A finger lifts the lid of a jewellery box by this piece with about 10 N, and with the lid shut it also keeps the front flap from falling open. Taking y forward from the lid's covered front edge and z down from the lid board's outer face, the lid has a pocket 66.4 mm wide and 3 mm deep that runs back to y -26, and M2 countersunk screws come up from below at x ±24, y -13, ending at z 0. Padding 1 mm thick and 0.5 mm leather cover the board's outer face and the pocket; at the front edge the leather has a slot 66.4 x 3.2 mm for the piece to go in through. The shut flap's front is flush with the lid's at y 0 and its top edge is at z 10; if the full box is tipped onto its front, the drawers push the flap outward here with about 9 N. It is handled daily and seen first, and 10,000 are needed a year.

This piece is handled daily and seen first, so it should be solid, smooth and bright. Zinc die casting gives the rounded shape in one shot at this volume; the piece is then polished and nickel plated.

A tang 66 mm wide and 3 mm thick fills the pocket's depth and reaches back to y -24. It has two M2 holes, drilled and tapped after casting, so no screw shows outside.

In front, a bar 68 mm wide and 3.5 mm thick stands 1.5 mm clear of the lid and reaches down to z 14, which is 4 mm past the flap's top edge. Bending is slight: the finger's 10 N acts 16 mm in front of the screws, and over the tang's 62 x 3 mm section between and beside its holes gives under 2 MPa. The flap's 9 N on an 11 mm lever over the bar's 68 x 3.5 mm section gives under 1 MPa. The finger sets the size, not the load.

Draft is 1 degree on the bar and 2 on the tang. The bar's lower edges are rounded 1.2 mm for the fingertip. Its upper edges, at z 0, are rounded 0.3 mm, for the hand meets them too and would feel them sharp. The die parts at z 0, so they are cast sharp and the polishing rounds them, by no less than this.

CAD program (CadQuery, mm):

```python
"""Clasp. A tang that is screwed into the lid, and a bar that hooks over the shut flap."""

import cadquery as cq

SKIN = 0.5
WALL = 6
DEPTH = 193
FLAP_T = WALL + 2 * SKIN
CLASP_W, TANG_W, BAR_T, BAR_GAP, BAR_R = 68, 66, 3.5, 1.5, 1.2
BAR_H, TANG_L, TANG_T = 14, 24, 3
LID_L = DEPTH + SKIN + FLAP_T
CLASP_SCREWS = [(x, LID_L - 13) for x in (-24, 24)]  # y from the lid's back edge
SCREW_D = 2
DRAFT, CAST_R = 2, 0.6
EDGE_R = 0.3  # the bar's upper edges, cast sharp and rounded in polishing
tapped = True

bar = (
    cq.Workplane("XY", origin=(0, BAR_GAP + BAR_T / 2, 0))
    .placeSketch(cq.Sketch().rect(CLASP_W, BAR_T).vertices().fillet(BAR_R + CAST_R / 2))
    .extrude(BAR_H, taper=DRAFT / 2)
    .faces(">Z")
    .edges()
    .fillet(BAR_R)
    .faces("<Z")
    .edges()
    .fillet(EDGE_R)
)

tang = (
    cq.Workplane("XY", origin=(0, (BAR_GAP + BAR_T / 2 - TANG_L) / 2, 0))
    .placeSketch(cq.Sketch().rect(TANG_W, TANG_L + BAR_GAP + BAR_T / 2).vertices().fillet(CAST_R))
    .extrude(TANG_T, taper=DRAFT)
)

# the inner corner between the tang and the bar
part = (
    bar.union(tang)
    .edges("|X")
    .edges(cq.selectors.NearestToPointSelector((0, BAR_GAP, TANG_T)))
    .fillet(CAST_R)
)

if tapped:
    part = part.cut(
        cq.Workplane("XY")
        .pushPoints([(x, y - LID_L) for x, y in CLASP_SCREWS])
        .circle(SCREW_D / 2)
        .extrude(BAR_H, both=True)
    )

result = part
```
